A food conveyor stands on four height-adjustable legs. This part joins the stem of each leg to its castor. Sizes are from the stem's axis and the castor's top face.

- Castor: plate 110 mm long and 140 mm across, lying flat against the part. Its four M10 bolts stand 80 mm apart lengthwise and 105 mm across, with 20 mm washers.
- Stem: upright, 28 mm in diameter, with a spigot 24 mm in diameter and 3 mm long at its foot.
- Two flanged plastic bushes share a cross axis 69 mm ahead and 31 mm up. Their bodies need 24.5 mm seats. Their 33 mm flanges bear on outer faces 174 mm apart, and a 28 mm tube joins the seats.
- Load: 750 N, with the wheel trailing 50 mm from the stem in any direction.
- Hosed daily with water up to 80 °C; nothing may hold water.
- 120 a year.

One piece has to give the castor a flat seat and hold two bushes in line above it. A U folded from 5 mm stainless 304 does both, and laser and brake need no tooling at 120 a year.

The floor is worst loaded when the wheel trails sideways: 750 N x 50 mm = 37,500 N mm. Across the stem's hole, (158 - 24.2) x 5² / 6 = 557 mm³ remains, so the stress averages about 67 N/mm², against a yield of roughly 200.

The stem's 3 mm spigot leaves 2 mm of the floor's hole for a plug weld. Dressed flush, it lets the castor's plate lie flat.

The walls are 50 mm high, so the bushes' flanges stay 2.5 mm below the top edge and 3 mm above the bend. The bush seats are reamed in line after welding, which would otherwise shift them. Both ends of the U are open, so wash water runs out.

The part in build123d (millimetres):

```python
"""Foot bracket."""

from build123d import *

PLATE = 5
SLIP = 0.2  # play of a pin or spigot in a cut hole
CORNER = 3  # radius of cut corners that hands meet
THREAD = {4: (7, 2.8, 3.2, 4.5, 0.7), 5: (8, 3.5, 4.7, 5.5, 0.8), 6: (10, 4, 5.2, 6.6, 1), 8: (13, 5.3, 6.8, 9, 1.25), 10: (16, 6.4, 8.4, 11, 1.5), 14: (21, 8.8, 12.8, 15, 2)}
CLEAR = {d: row[3] for d, row in THREAD.items()}
CASTOR_HOLES = (80, 105)
FOOT_BACK, FOOT_FRONT, FOOT_W, FOOT_H, FOOT_BEND = -68, 90, 174, 50, 6.5
FOOT_TUBE_X = 69
FOOT_TUBE_Z = 31
FOOT_BUSH_SEAT = 24.5
STEM_SPIGOT = (24, 3)  # fillet welded above, plug welded below and dressed flush


def across(at, y=0):
    """A place on a cross axis: z along it toward -Y, y up."""
    return Pos(at[0], y, at[1]) * Rot(90, 0, 0)


def channel(width, height, t, bend):
    """Section of a folded U that stands on y = 0, by its outside sizes."""
    with BuildSketch() as section:
        RectangleRounded(width, 3 * height, bend + t, align=(Align.CENTER, Align.MIN))
        with Locations((0, t)):
            RectangleRounded(width - 2 * t, 3 * height, bend, align=(Align.CENTER, Align.MIN), mode=Mode.SUBTRACT)
        Rectangle(width + 2, height, align=(Align.CENTER, Align.MIN), mode=Mode.INTERSECT)
    return section.sketch


with BuildPart() as part:
    with BuildSketch(Plane.YZ.offset(FOOT_BACK)):
        add(channel(FOOT_W, FOOT_H, PLATE, FOOT_BEND))
    extrude(amount=FOOT_FRONT - FOOT_BACK)
    fillet(part.edges().filter_by(Axis.Y).group_by(Axis.Z)[-1], CORNER)
    Hole((STEM_SPIGOT[0] + SLIP) / 2)
    with GridLocations(*CASTOR_HOLES, 2, 2):
        Hole(CLEAR[10] / 2)
    with Locations(across((FOOT_TUBE_X, FOOT_TUBE_Z))):
        Hole(FOOT_BUSH_SEAT / 2)

result = part.part
```
